- This piece closes the wet side of a magnetic drive pump: the drive's torque passes through it, the liquid must not.
- Datum: pump axis and joint face to the front casing; distances run rearward.
- Front casing: bore 104 mm; O-ring 104 × 3 at the joint; five M5 bolts on a 120 mm circle pass through, first at the top.
- Metal bracket: face at 8 mm, with a locating bore 112.4 mm across and 3 mm deep.
- Inside turns a capsule 54 mm across, reaching 60 mm.
- Outside turn magnets with a 64 mm bore, from 11 to 56 mm. The drive shaft's end is at 84 mm, in a 20 mm recess that opens at 80 mm.
- Spindle: 9.9 mm with a flat 4 mm from its axis, ending at 77.6 mm; must not turn. Its thrust ring seats at 66.6 mm.
- 2.1 bar, dilute acid, 0 to 80 °C.
- 6,000 a year.

Between the capsule and the magnets there are 5 mm on the radius for a wall and two running gaps. The shell takes a little over 2 mm. That leaves 1.1 to 1.5 mm inside and 1.3 to 1.8 mm outside. Its hoop stress is 0.21 × 28.6 / 2.1 = 2.9 MPa.

Glass-filled polypropylene resists the acid and, unlike metal, does not heat up in a turning magnetic field. It is injection moulded from a sprue on the tip, so no weld line crosses the thin shell. The walls taper for the pull.

The flat floor around the shell is the weaker place. It is 4 mm thick, with 30 ribs behind it from the shell's root to the rim.

The O-ring groove is 2.4 mm deep, which squeezes the 3 mm cord by 20%. A socket 11 mm deep, with a flat, holds the spindle still. A low ring on the back centres the casing in the bracket.

CAD program (CadQuery, mm):

```python
"""Rear casing."""

import math

import cadquery as cq

M5_CLEAR = 5.5
JOINT_X = 88
BRACKET_X = 96
CASING_R = 67.5
WALL = 4
BOLTS = 5
BOLT_R = 60
CHAMBER_R = 52
SHELL_R = 28
SHELL_T = 2.1
SHELL_RIBS = 30
REGISTER_R = 56.2
GROOVE_W = 4
GROOVE_DEPTH = 2.4
SOCKET_D = 10
SOCKET_FLAT = 4.1
SOCKET = 11
LEAD_IN = 1.5
THRUST_T = 3
FLOAT = 0.6
MAGNET_X = 99
MAGNET_L = 45
SKIN = 2
CAPSULE_END_X = MAGNET_X + MAGNET_L + 2 * SKIN
REAR_SEAT_X = CAPSULE_END_X + 2 * THRUST_T + FLOAT


def turned(*corners):
    """A body about z, from its half section's corners (r, z), or (r, z, fillet radius)."""
    points = [c[:2] for c in corners]
    sketch = cq.Sketch().polygon(points + points[:1])
    for x, y, radius in (c for c in corners if len(c) == 3):
        sketch = sketch.reset().vertices(cq.selectors.NearestToPointSelector((x, y, 0))).fillet(radius)
    return cq.Workplane("XZ").placeSketch(sketch.reset()).revolve(360, (0, 0, 0), (0, 1, 0))


def d_shape(d, flat, z):
    """A circle with a flat on top, at height z."""
    x = math.sqrt((d / 2) ** 2 - flat**2)
    return cq.Workplane("XY", origin=(0, 0, z)).moveTo(x, flat).threePointArc((0, -d / 2), (-x, flat)).close()


def arc_slot(r, half_angle, width, z):
    """The outline of a slot along an arc about z, centred on +x, at height z."""
    c, s = math.cos(math.radians(half_angle)), math.sin(math.radians(half_angle))
    inner, outer = r - width / 2, r + width / 2
    return (
        cq.Workplane("XY", origin=(0, 0, z))
        .moveTo(outer * c, -outer * s)
        .threePointArc((outer, 0), (outer * c, outer * s))
        .tangentArcPoint((inner * c, inner * s), relative=False)
        .threePointArc((inner, 0), (inner * c, -inner * s))
        .tangentArcPoint((outer * c, -outer * s), relative=False)
        .close()
        .val()
    )


back, seat, spigot, shell = BRACKET_X - JOINT_X, REAR_SEAT_X - JOINT_X, CHAMBER_R - 0.2, SHELL_R + SHELL_T
draft = math.tan(math.radians(1))

casing = turned((0, seat), (SHELL_R, seat, 2), (SHELL_R + 0.6, -WALL, 2), (spigot - 0.1, -WALL, 0.8), (spigot, GROOVE_DEPTH),
                (spigot + GROOVE_W, GROOVE_DEPTH), (spigot + GROOVE_W + 0.1, 0), (CASING_R, 0), (CASING_R - 0.1, back),
                (REGISTER_R - 0.15, back), (REGISTER_R - 0.25, back + 2.5, 0.5), (REGISTER_R - 2.8, back + 2.5), (REGISTER_R - 3, 5.5), (spigot - 3, 4.5),
                (spigot - 3.3, 0, 1), (shell + 2.4, 0, 1), (shell + 2.2, back), (shell + 0.6, back + 2),
                (shell, seat + WALL, 4), (8.2, seat + WALL + 0.5, 1), (8, seat + SOCKET + 2.5, 2), (0, seat + SOCKET + 2.5))

# ribs carry the pressure from the shell's root to the rim
ribs = (
    cq.Workplane("XY")
    .polarArray(shell + 1, 0, 360, SHELL_RIBS)
    .rect(REGISTER_R - shell - 3, 2.6 + 2 * back * draft, centered=(False, True))
    .extrude(back, taper=1)
    .cut(cq.Workplane("XY").circle(CASING_R).circle(spigot - 1).extrude(GROOVE_DEPTH + 1))
)
casing = casing.union(ribs)

# pockets between the bolts, narrower at the floor
depth = WALL + 0.5
pocket = cq.Solid.makeLoft(
    [arc_slot(BOLT_R + 1, 27, 6, back), arc_slot(BOLT_R + 1, 27, 6 - 2 * depth * draft, back - depth)], True
)
casing = casing.cut(cq.Workplane("XY").polarArray(0, 126, 360, BOLTS).eachpoint(lambda loc: pocket.moved(loc)))

casing = casing.cut(d_shape(SOCKET_D + 0.15, SOCKET_FLAT + 0.05, seat).extrude(SOCKET, taper=0.6))
casing = casing.cut(
    cq.Workplane(obj=cq.Solid.makeCone(SOCKET_D / 2 + LEAD_IN / 2, SOCKET_D / 2 - LEAD_IN, 1.5 * LEAD_IN, cq.Vector(0, 0, seat)))
)

bolt = cq.Solid.makeCone(M5_CLEAR / 2 + 0.1, M5_CLEAR / 2 + 0.2, back)
casing = casing.cut(cq.Workplane("XY").polarArray(BOLT_R, 90, 360, BOLTS).eachpoint(lambda loc: bolt.moved(loc)))

result = casing
```
